- One of two feet under a robot's table stand, lying on the bench. Datum: mid-length, at the underside.
- A cross beam butts against the inner side at mid-length. Its end has four M8 threads, 20 mm to either side and at heights of 20 and 60. The screws' heads lie inside the rail, each row of two on a steel plate of 78 × 18 × 2.5 mm in its slot, and are tightened from outside with a 5 mm key.
- The table plate rests on top, at height 80, with M6 screws 385 mm to either side.
- On one rail, two handles on the outer side at height 60: M6 at 112 and 208 mm to either side.
- Each end gets a 4 mm cap; with the caps, the length may not pass the plate's 850 mm.
- It must also bolt down to a bench.
- Load: up to 180 Nm about the beam's axis when the arm stops hard.
- 5,000 a year, indoors.

Almost everything here is a screw at a known height, so a slotted profile does the work with hardly any machining. I take 40 × 80 mm in 6063-T6, set on edge. Each side then has slots at heights 20 and 60, which match the beam's two rows of screws, and the upper one also takes the handles. The top slot holds the nuts for the plate, and the bottom slot those for the bench.

Sawn to 842 mm, the rail ends flush with the plate once both caps are on. The caps' pegs press into the core holes.

The only drilling is four 7 mm holes through the web between opposite slots. A 5 mm hexagon key is 5.8 mm across its corners, so it passes through to the beam's screws. Those screws sit 28.3 mm from the beam's axis, and 180 Nm puts 180 / (4 × 0.0283) = 1.6 kN on each, for the clamped faces to carry.

The part in build123d (millimetres):

```python
"""Rail, drawn along z from one end and centred on its section: mid-length is at z = 421, the underside at y = 40."""

from functools import cache
from build123d import *

TABLE_DEPTH = 850
MODULE = 40
END_CAP = 4
SLOT, SLOT_LIP, SLOT_WIDTH, SLOT_DEPTH, CORE = 8.2, 4.5, 20, 12.2, 6.8
CHANNEL = 5.2
KEY_HOLE = 7
RAIL_LENGTH = TABLE_DEPTH - 2 * END_CAP
CUT = Mode.SUBTRACT


def posts(spots, d, start, end, mode=Mode.ADD, at=Location()):
    with Locations(*[at * Pos(x, y, (start + end) / 2) for x, y in spots]):
        Cylinder(d / 2, abs(end - start), mode=mode)


def holes(spots, d, start, end, at=Location()):
    posts(spots, d, start, end, CUT, at)


def core_spots(wide):
    return [(x * MODULE / 2, y * MODULE / 2) for x in ((-1, 1) if wide == 2 else (0,)) for y in (-1, 1)]


@cache
def profile(wide):
    """Slot 8 profile, one or two modules wide and two high."""
    x, y = wide * MODULE / 2, MODULE
    slot = [(0, SLOT / 2), (-SLOT_LIP, SLOT / 2), (-SLOT_LIP, SLOT_WIDTH / 2), (-7, SLOT_WIDTH / 2), (-SLOT_DEPTH, 4.5)]
    hollow = [(x - 3, 7.5), (x - 8, 7.5), (x - 14, 13.5)]
    hollow += [(v, u) for u, v in reversed(hollow)] if wide == 2 else []
    hollow[3:3] = [(13.5, 13.5)] if wide == 2 else []
    hollow += [(-u, v) for u, v in reversed(hollow)]
    with BuildSketch() as sketch:
        RectangleRounded(2 * x, 2 * y, 4)
        mouths = [Rot(0, 0, a) * Pos(x, v * MODULE / 2) for a in (0, 180) for v in (-1, 1)] + [Rot(0, 0, a) * Pos(y, u) for a in (90, 270) for u, _ in core_spots(wide)[::2]]
        with Locations(mouths):
            Polygon(*slot, *[(u, -v) for u, v in reversed(slot)], align=None, mode=CUT)
        Polygon(*hollow, *[(-u, -v) for u, v in hollow], align=None, mode=CUT)
        with Locations(core_spots(wide)):
            Circle(CORE / 2, mode=CUT)
        with GridLocations(2 * (x - CHANNEL), 2 * (y - CHANNEL), 2, 2):
            RectangleRounded(CHANNEL, CHANNEL, 2, mode=CUT)  # corner channels
    return sketch.sketch


RAIL_HOLES = [(y * MODULE / 2, RAIL_LENGTH / 2 + z * MODULE / 2) for y in (-1, 1) for z in (-1, 1)]

with BuildPart() as part:
    extrude(profile(1), RAIL_LENGTH)
    holes(RAIL_HOLES, KEY_HOLE, -MODULE / 2, MODULE / 2, Plane.YZ.location)  # for the key that tightens the beam's screws

result = part.part
```
